The fixed core of a drone's outer-rotor motor: it stands on the arm, carries the wound stator and guides the shaft. Heights are in mm above the arm's top.

- Arm: 7.25 hole on the axis, and four slots for M3 screws from below that take a 19 circle, at 45° to the arm's length.
- Bearings, 5 x 11 x 5: the lower at 2 to 7, the upper at 16.5 to 21.5. The rotor pulls the lower one upward with 21 N.
- Stator: bore 13, from 7.5 to 19.5; 0.42 N·m peak. Its windings hang down to 5.3, from radius 8.2 outward.
- Three 2.2 leads leave side by side along the arm, below the windings.
- The spinning bell's lower edge is at 6, with an inner radius of 15.4.
- Open to dust, and warm from the windings.
- 16,000 a year.

Both bearing seats and the stator's seat must share one axis, so the base is turned from bar, then milled. 7075-T6 keeps the 1 mm wall round the upper bearing strong and leads heat away from the stator.

The bearings press in from either end, 0.01 mm tight, against shoulders left by a 9.6 mm bore between them. The rotor's pull seats the lower bearing on its shoulder.

The column is 12.96 mm across, leaving 0.02 mm a side for retaining compound. The peak torque puts only 65 N on 490 mm² of bond, or 0.13 MPa. Below the stator it thickens to 14.6 mm, which makes the step that the stator stands on.

The foot is 4 mm thick and 25.6 mm across, cut to four legs 7 mm wide with a tapped M3 hole in each. The leads leave between two legs, where the gap is 12.5 mm at the rim.

The model, in build123d:

```python
"""Motor base."""

import math
from build123d import *

UP = (Align.CENTER, Align.CENTER, Align.MIN)
M3 = 3
MOUNT_PCD = 19
BASE_D, BASE_T, BASE_LEG_W, BASE_ROOT_R = 25.6, 4, 7, 7
COLUMN_D, COLUMN_FOOT_D, COLUMN_TOP, COLUMN_BORE = 13, 14.6, 21.5, 9.6
BEARING_OD = 11
BEARING_W = 5
BEARING_Z = 2
STATOR_Z = 7.5
GLUE_GAP = 0.02
BEARING_PRESS = 0.01
LEAD_IN = 0.3


def blends(corners):
    """For each corner: where its radius begins, its middle and where it ends."""
    spots, out = [Vector(*c[:2]) for c in corners], []
    for k, (spot, corner) in enumerate(zip(spots, corners)):
        back, on = (spots[k - 1] - spot).normalized(), (spots[(k + 1) % len(spots)] - spot).normalized()
        half, radius = math.radians(back.get_angle(on)) / 2, corner[2]
        run = radius / math.tan(half)
        out.append((spot + back * run, spot + (back + on).normalized() * (radius / math.sin(half) - radius), spot + on * run))
    return out


def outline(corners, plane=Plane.XY):
    """A sketch of straights and radii through corners (x, y, radius)."""
    arcs = blends([(*c, 0)[:3] for c in corners])
    with BuildSketch(plane) as sketch:
        with BuildLine():
            for k, (start, middle, end) in enumerate(arcs):
                Line(arcs[k - 1][2], start)
                if (end - start).length > 1e-6:
                    ThreePointArc(start, middle, end)
        make_face()
    return plane.from_local_coords(Face(sketch.sketch_local.face().outer_wire()))


UPPER_BEARING_Z = COLUMN_TOP - BEARING_W
STATOR_SEAT_R, BEARING_SEAT_R = COLUMN_D / 2 - GLUE_GAP, (BEARING_OD - BEARING_PRESS) / 2  # the stator is bonded with retaining compound
BASE_SECTION = [(BEARING_SEAT_R + LEAD_IN, 0), (BASE_D / 2, 0), (BASE_D / 2, BASE_T), (COLUMN_FOOT_D / 2, BASE_T), (COLUMN_FOOT_D / 2, STATOR_Z),
                (STATOR_SEAT_R, STATOR_Z), (STATOR_SEAT_R, COLUMN_TOP - LEAD_IN), (STATOR_SEAT_R - LEAD_IN, COLUMN_TOP),
                (BEARING_SEAT_R + LEAD_IN, COLUMN_TOP), (BEARING_SEAT_R, COLUMN_TOP - LEAD_IN), (BEARING_SEAT_R, UPPER_BEARING_Z), (COLUMN_BORE / 2, UPPER_BEARING_Z),
                (COLUMN_BORE / 2, BEARING_Z + BEARING_W), (BEARING_SEAT_R, BEARING_Z + BEARING_W), (BEARING_SEAT_R, LEAD_IN)]
BASE_NOTCH = [(BASE_LEG_W / 2, BASE_D, 0), (BASE_LEG_W / 2, BASE_LEG_W / 2, BASE_ROOT_R), (BASE_D, BASE_LEG_W / 2, 0), (BASE_D, BASE_D, 0)]

with BuildPart() as part:
    revolve(outline(BASE_SECTION, Plane.XZ), Axis.Z)
    for k in range(4):
        extrude(outline(BASE_NOTCH, Plane.XY.rotated((0, 0, 90 * k))), amount=BASE_T, dir=(0, 0, 1), mode=Mode.SUBTRACT)
    with PolarLocations(MOUNT_PCD / 2, 4):
        Cylinder(M3 / 2, BASE_T, align=UP, mode=Mode.SUBTRACT)

result = part.part
```
